Two carriages slide on a drill rig's columns and carry the drilling beam between them. Each needs an upright plate facing inward. One plate suits both.

All from the beam's pitch axis, which is the plate's centre:
- A hollow trunnion: spigot 69.95 mm across and 6 long, held by ten M10 screws on a 184 circle, in two groups of five at 20 degree steps about the horizontal.
- On one carriage, a worm reducer with M12 threads every 22.5 degrees on a 285 circle. Screws can be fitted from behind only at 0, 90, 135, 157.5, 180, 202.5, 225 and 270 degrees. A 20 mm dowel goes at 56 degrees and enters 20 mm. These angles run anticlockwise from the level line on the right, seen from behind.
- Behind: a vertical sleeve, 168 mm across, its axis 110 mm from the plate's front face; two ribs join it to the plate, 60 mm above and below centre.

The reducer passes on 9,850 N·m. 200 a year.

Torque is what this plate is for. If the dowel took all of it, 9,850 N·m at 142.5 mm would be 69 kN. On a 20 mm dowel that enters 20 mm it is 173 MPa of bearing pressure, which S355 stands, and eight M12 screws share it by friction.

The 22 mm also gives the M10 trunnion screws more than two diameters of thread, and still leaves 4 mm between plate and sleeve. The outline is a 330 mm disc, so the 285 circle has metal outside it all round.

In the middle is a 70 mm bore for the trunnion's spigot. The dowel's hole is reamed to 19.98 for a press fit; the M12 holes are 13.5.

The blank is plasma cut and welded to ribs and sleeve. Only then is it faced and bored square to the sleeve, and drilled from that bore, because welding would pull a finished face out of true.

The model, in FreeCAD:

```python
"""Carriage plate, laid flat: its front face is at z = 0 and its back, toward the sleeve, at z = 22. On the reducer's carriage x is level and y points up."""

import FreeCAD as App
import Part
from FreeCAD import Vector
from math import cos, radians, sin

G38 = 16.66
G1 = 33.25
CLEARANCE = {5: 5.5, 6: 6.6, 8: 9, 10: 11, 12: 13.5, 16: 17.5, 20: 22, G38: 17.5, G1: 34.5}
PITCH_WORM_TILT = 30
PITCHER = dict(r=172, case_h=104, h=113, wheel=133, hub=80, bore=60, worm_z=49, worm=(148, 110),
               foot=(12, 285, 16, PITCH_WORM_TILT), ring=(16, 220, 8, 22.5), recess=(212, 19))
PLATE_T = 22
PLATE_R = 165
PLATE_BORE = 70
PITCH_DOWEL = (20, 40)
PITCH_DOWEL_ANGLE = 56
PLATE_BOLT_ANGLES = [0, 90, 270] + [180 + 22.5 * k for k in range(-2, 3)]
TRUNNION_PCD, TRUNNION_ANGLES = 184, [side + 20 * k for side in (0, 180) for k in range(-2, 3)]


def polar(diameter, angles):
    return [(diameter / 2 * cos(radians(a)), diameter / 2 * sin(radians(a))) for a in angles]


def Through(d, depth, points):
    return [Round(d, -3, depth + 3, x, y) for x, y in points]


def Threaded(d, depth, points):
    """A thread right through."""
    return Through(d, depth, points)


def Reamed(d, depth, points):
    """A fit right through."""
    return Through(d, depth, points)


def Round(d, z0, z1, x=0, y=0):
    """A cylinder from z0 to z1 at (x, y)."""
    return Part.makeCylinder(d / 2, z1 - z0, Vector(x, y, z0))


plate = Round(2 * PLATE_R, 0, PLATE_T)
holes = Through(PLATE_BORE, PLATE_T, [(0, 0)])
holes += Reamed(PITCH_DOWEL[0] - 0.02, PLATE_T, polar(PITCHER["foot"][1], [PITCH_DOWEL_ANGLE]))
holes += Through(CLEARANCE[12], PLATE_T, polar(PITCHER["foot"][1], PLATE_BOLT_ANGLES))
holes += Threaded(10, PLATE_T, polar(TRUNNION_PCD, TRUNNION_ANGLES))
plate = plate.cut(holes)

result = plate
Part.show(result)
```
